Design the turning work table, at least 450 mm across, of a tilting rotary table: it slides on an iron ring 384 mm inside, and measured from that sliding plane its face is 44 mm up, the tilt axis is 75 mm down and the rim must stay within 275 mm of that axis. Below, a worm wheel bored 286 mm, held by six M10 screws on a 322 mm circle, seats 43 mm down, clamps press a 358 mm band 33 mm down, the spindle passes a 122 mm hole 55 to 67 mm down, an 80 mm bearing bore lies 69 to 95 mm down with an M80 x 2 nut under it, and a 60 mm seal runs about 155 mm down; a 450 mm degree ring, held by eight M6 screws on a 468 mm circle, seats 16 mm up, and a 64 mm Morse socket sleeve, 144.5 mm long, stands in the centre. It carries 300 kg and 3 kN cuts in coolant, takes M12 clamps for 14 mm T-slots, must run true within 0.03 mm, and 30 are made a year.

Table and spindle are one iron casting, so the face, the sliding ring and the bearing journal can be finished true to one another with no joint between them. It is cast from a foam pattern, stress-relieved, turned, slotted and ground.

At 495 mm across, with a 1.5 mm chamfer, the rim sweeps 274 mm from the tilt axis; there is no room for more. Four long T-slots reach in towards the centre and four short ones lie between them, all open at the rim so that a cutter can enter. They are 23 mm deep, which leaves 21 mm of iron over the sliding ring. Fine rings every 10 mm of radius help to centre work.

Underneath, a deep pocket between the spindle and the wheel's seat saves weight. The wheel's register is 286.08 mm, for a press fit. A relief groove ends the M80 thread, and the spindle is bored through at 42 mm below the sleeve.

CAD program (CadQuery, mm):

```python
"""Platter. Heights are counted from the tilt axis, 75 mm below the sliding plane."""

import cadquery as cq
import math

FACE = 119
SLIP = 0.03
PRESS = 0.08
PITCH = {4: 0.7, 6: 1, 8: 1.25, 10: 1.5, 12: 1.75, 16: 2}
PLATTER_D, RIM, SEAT = 495, 91, 75
SLOT_W, HEAD_W, HEAD_H, SLOT_DEEP = 14, 24, 9, 23  # T-slot 14, DIN 650
SLOT_ENDS = {0: 64, 45: 149}  # first angle of the four long and the four short slots, and the radius at which the cutter's axis stops
CIRCLES, CIRCLE_DEEP = range(45, 240, 10), 0.6
RING_BORE = 450
BAND_D, REGISTER_D, SPINDLE_D, HOLD_D, TAIL_D = 358, 286, 120, 80, 60
THRUST_Z, BOTTOM, COVER_T = 8, -84, 10
SLEEVE_D = 64
SLEEVE_L = 145
WHEEL_W = 22
WORM_Z = 21
WHEEL_TOP = WORM_Z + WHEEL_W / 2

SLEEVE_FOOT, TAIL_END = FACE - SLEEVE_L, BOTTOM - COVER_T
HOLD_END, HOLD_RELIEF, SHOULDER = -47, (-21, -17), THRUST_Z + 3
PLATTER = [(42, TAIL_END, 1), (TAIL_D, TAIL_END, 2), (TAIL_D, HOLD_END), (HOLD_D, HOLD_END, 1.5), (HOLD_D, HOLD_RELIEF[0]), *[(HOLD_D - 3, z) for z in HOLD_RELIEF],
           (HOLD_D, HOLD_RELIEF[1], 0.5), (HOLD_D, SHOULDER), (SPINDLE_D, SHOULDER, 1), (SPINDLE_D, SEAT, 8), (250, SEAT, 8), (260, WHEEL_TOP - 10),
           (REGISTER_D + PRESS, WHEEL_TOP - 10, 1), (REGISTER_D + PRESS, WHEEL_TOP),
           (BAND_D, WHEEL_TOP, 1), (BAND_D, SEAT), (RING_BORE - SLIP, SEAT, 1), (RING_BORE - SLIP, RIM), (PLATTER_D, RIM), (PLATTER_D, FACE, 1.5),
           (SLEEVE_D, FACE, 0.5), (SLEEVE_D, SLEEVE_FOOT), (42, SLEEVE_FOOT)]


def corners(outline):
    """A half section as (radius, station) points, with its chamfers."""
    plain, points = [(p[0] / 2, p[1]) for p in outline], []
    for k, (p, (_, _, *size)) in enumerate(zip(plain, outline)):
        sides = plain[k - 1], plain[(k + 1) % len(plain)]
        points += [tuple(a + (b - a) * size[0] / math.dist(p, q) for a, b in zip(p, q)) for q in sides] if size else [p]
    return points


def tapped(size, length, d, count, z, start=0):
    """A circle of tapped holes going up from z."""
    pitch = PITCH[size]
    places = cq.Workplane("XY", origin=(0, 0, z)).polarArray(d / 2, start, 360, count)
    drilled = places.circle(round(size - pitch + 0.01, 1) / 2).extrude(length + 3 * pitch)
    return drilled.union(places.circle(size / 2).extrude(length, combine=False))


platter = cq.Workplane("XZ").polyline(corners(PLATTER)).close().revolve(360, (0, 0, 0), (0, 1, 0))

# centring circles
platter = platter.cut(
    cq.Workplane("XZ")
    .pushPoints([(r, FACE) for r in CIRCLES])
    .polygon(4, 2 * CIRCLE_DEEP)
    .revolve(360, (0, 0, 0), (0, 1, 0))
)

for angle, end in SLOT_ENDS.items():
    for width, height in [(SLOT_W, SLOT_DEEP), (HEAD_W, HEAD_H)]:
        platter = platter.cut(
            cq.Workplane("XY", origin=(0, 0, FACE - SLOT_DEEP))
            .polarArray(end + PLATTER_D / 2, angle, 360, 4)
            .slot2D(PLATTER_D + width, width)
            .extrude(height)
        )

platter = platter.cut(tapped(6, 13, 468, 8, RIM, 22.5))
platter = platter.cut(tapped(10, 22, 322, 6, WHEEL_TOP))

result = platter
```
